- Job: close the motor end of a robot's shoulder barrel against dust and splashes (IP54), and take knocks.
- Datum: the barrel's axis at its end face, seen from outside; angles run anticlockwise from the right.
- The end face is a 204 mm round drawn out to a nose of 40 mm radius, centred 122 mm out at -60°.
- Four M5 threads, 10 mm deep, lie 97.5 mm out at 0, 90, 180 and 255°.
- The motor stands out of the face: a 130 mm square with corners cut back to 84 mm from the axis, one side facing -60°, to 41 mm; then 90 mm round to 67 mm.
- A plug on the side facing -60° reaches 76 mm from the axis, 20 to 38 mm out from the face.
- The motor gives off heat. Nothing limits the room outside.
- Yearly need: 300.

The cover must follow a teardrop rim and clear a warm motor. An aluminium casting does both: the shape comes from the pattern, and the metal passes heat on. For 300 a year a sand mould with one core is cheap enough, and only the rim is faced and drilled.

The wall is 4.5 mm. The cover is 97 mm deep, so 92.5 - 67 = 25.5 mm stays free behind the motor. Its sides lean by about 1.8° to leave the mould, and the last 45 mm slope inward.

The screws sit in scallops open to the outside, on lugs 9 mm thick. An M5 x 16 therefore reaches 7 mm into the thread, and a straight key gets at every head. Inside, the wall follows each scallop, so the screw holes stay outside the sealed room. The faced rim is bedded in liquid sealant, which needs no groove.

The part in CadQuery (millimetres):

```python
"""Shoulder cover."""

import math
import cadquery as cq


def polar(r, angle, centre=(0, 0)):
    return (centre[0] + r * math.cos(math.radians(angle)), centre[1] + r * math.sin(math.radians(angle)))


CLEAR = {3: 3.4, 4: 4.5, 5: 5.5, 6: 6.6, 8: 9, 10: 11, 12: 13.5}
DRAFT = 1.2
SLOPE = math.tan(math.radians(DRAFT))
BARREL_R = 104
DROP_R, DROP_AT, DROP_ANGLE, DROP_BLEND = 42, 122, -60, 170  # teardrop over the motor's plugs
COVER_SCREWS = [polar(97.5, a) for a in (0, 90, 180, 255)]
COVER_R, COVER_SIDE, COVER_H, COVER_BEVEL, COVER_WALL, COVER_LUG = 102, 52, 97, 26, 4.5, 9


def teardrop(r, z):
    """A circle drawn out to a tip: straight on one flank, hollow on the other."""
    tip, small, far, near = polar(DROP_AT, DROP_ANGLE), DROP_R + r - BARREL_R, BARREL_R + DROP_BLEND, DROP_R + DROP_BLEND
    straight = DROP_ANGLE + math.degrees(math.acos((BARREL_R - DROP_R) / DROP_AT))
    leaves = DROP_ANGLE - math.degrees(math.acos((DROP_AT ** 2 + far ** 2 - near ** 2) / (2 * DROP_AT * far)))
    pole = polar(far, leaves)
    meets = math.degrees(math.atan2(pole[1] - tip[1], pole[0] - tip[0]))
    return (
        cq.Workplane("XY", origin=(0, 0, z))
        .moveTo(*polar(r, straight))
        .threePointArc(polar(r, (straight + leaves + 360) / 2), polar(r, leaves))
        .threePointArc(polar(far - r, (leaves + meets) / 2 + 180, pole), polar(far - r, meets + 180, pole))
        .threePointArc(polar(small, (meets + straight) / 2, tip), polar(small, straight, tip))
        .close()
        .val()
    )


def cover_body(inset):
    side, top = COVER_R - COVER_SIDE * SLOPE * 1.5, COVER_R - COVER_BEVEL
    rows = [(0, COVER_R - inset), (COVER_SIDE - inset / 4, side - inset), (COVER_H - inset, top - 0.6 * inset)]
    body = cq.Solid.makeLoft([teardrop(r, z) for z, r in rows], True)
    return cq.Workplane(obj=body).faces(">Z").edges().fillet(8 - inset)


def notch(point, outward, r, z, height):
    """A scallop for a screw's head, open to the outside."""
    far = polar(30, outward, point)
    lean = math.degrees(math.acos(-3 / 30))
    return (
        cq.Workplane("XY", origin=(0, 0, z))
        .moveTo(*polar(r, outward + lean, point))
        .threePointArc(polar(r, outward + 180, point), polar(r, outward - lean, point))
        .lineTo(*polar(r + 3, outward - lean, far))
        .threePointArc(polar(r + 3, outward, far), polar(r + 3, outward + lean, far))
        .close()
        .extrude(height, taper=-DRAFT)
    )


def cover_shape(inset):
    """The outside, or with the wall as inset the room in it."""
    body = cover_body(inset)
    for p in COVER_SCREWS:
        body = body.cut(notch(p, math.degrees(math.atan2(p[1], p[0])), 6 + inset, 0 if inset else COVER_LUG, COVER_H))
    return body


result = (
    cover_shape(0)
    .cut(cover_shape(COVER_WALL))
    .copyWorkplane(cq.Workplane("XY", origin=(0, 0, COVER_LUG)))
    .pushPoints(COVER_SCREWS)
    .hole(CLEAR[5], COVER_LUG)
)
```
